The fuel drawer of an arched charcoal oven closes the back of the body with its own end plate. Design that plate. Datum: the arch's axis; heights are above it.

- Body: outside an arc of 252 mm radius with upright sides 454 mm apart; below them a box 452.4 mm wide, whose underside is at 28 mm. A flat frame at the body's end, round the arch from 101 mm up, is the drawer's stop. Below it, the edges of body and box end 1 mm short of the frame's face.
- Cover the whole end and lap over its edge. The drawer can wander 2 mm sideways.
- The basket's rear wall, 375 mm wide, from 60 to 158 mm high, is welded flat against the plate.
- A handle is bolted through plate and basket with four M5 screws, 64 mm apart across and 32 mm in height, centred at 130 mm. The nuts sit on a third, separately welded piece.
- Let in air below the grate, which is at 60 mm: at least 2,500 mm².
- Hot, outdoors, visible. 50,000 a year.

A flat plate would leave its edge open and would warp in the heat. I draw a rim 8 mm deep all round, which stiffens the sheet and laps over the body. The material is 0.8 mm stainless 430, brushed, because paint would suffer this close to the charcoal.

The rim must pass over the body even when the drawer sits to one side. The plate is 462 mm wide, which leaves 3.2 mm a side inside the rim, more than the 2 mm of wander. The crown has a 255.5 mm radius, 2.7 mm clear, and the lower edge is at 24 mm, so the rim passes 3.2 mm under the box. The flat face lands on the frame and closes the gap round the arch. Below the frame a 1 mm slit stays open behind the rim, along the box's underside and up both sides: 452 + 2 x 73 = about 600 mm long, so it lets in air through some 600 mm² besides the slots.

Air enters through 16 upright slots of 22 x 9 mm: 16 x 180.6 = 2,890 mm². They lie between 35 and 57 mm high, all below the grate, with 10 mm of metal between neighbours.

The handle's holes are 7 mm for M5 screws, because plate, basket and nuts are located by separate welds.

CAD program (CadQuery, mm):

```python
"""Rear plate.

The origin is on the arch's axis, in the plate's outer face; Y points up and Z into the oven.
AXIS_Z, BACK_Z, INLET_Z and HANDLE_Z are heights above the ground; less AXIS_Z, they are heights above the axis.
"""

import cadquery as cq

SKIN = 0.8
DRAW_R = 2
AXIS_Z = 132
SHOULDER_R = 25
BACK_R, BACK_W, BACK_Z = 255.5, 462, 156
INLET, INLET_X, INLET_Z, INLET_PITCH, INLETS = (22, 9), 142, 178, 19, 8
HANDLE_Z = 262
HANDLE_HOLES = (64, 32)
DOOR_DEPTH = 8
DOOR_CORNER = 5
WIDE_HOLE = 7


def arch(radius, width, bottom, depth, inset=0, corner=0):
    """An arch about the shell's axis, on upright sides that end at the height bottom."""
    sides = cq.Workplane("XY", origin=(0, bottom - AXIS_Z + inset, inset)).box(
        width - 2 * inset, radius, depth - inset, centered=(True, False, False)
    )
    body = (
        cq.Workplane("XY", origin=(0, 0, inset))
        .circle(radius - inset)
        .extrude(depth - inset)
        .intersect(sides)
        .edges("|Z").edges(">Y").fillet(SHOULDER_R - inset)
    )
    if corner:
        body = body.edges("|Z").edges("<Y").fillet(corner - inset)
    return body


def cup(depth, inset=0):
    """What lies within the outside of a shallow drawn cover, or with inset=SKIN within its inside."""
    return (
        arch(BACK_R, BACK_W, BACK_Z, depth, inset, DOOR_CORNER)
        .faces("<Z").edges().fillet(DRAW_R + SKIN - inset)
    )


# Caps the rear of the tunnel and lets the air in under the basket
inlets = [
    (side * INLET_X + (i - (INLETS - 1) / 2) * INLET_PITCH, INLET_Z - AXIS_Z)
    for side in (-1, 1)
    for i in range(INLETS)
]
plate = (
    cup(DOOR_DEPTH)
    .cut(cup(DOOR_DEPTH, SKIN))
    .copyWorkplane(cq.Workplane("XY"))
    .pushPoints(inlets)
    .slot2D(*INLET, 90)
    .cutBlind(SKIN)
    .copyWorkplane(cq.Workplane("XY", origin=(0, HANDLE_Z - AXIS_Z, 0)))
    .rarray(*HANDLE_HOLES, 2, 2)
    .circle(WIDE_HOLE / 2)
    .cutBlind(SKIN)
)

result = plate
```
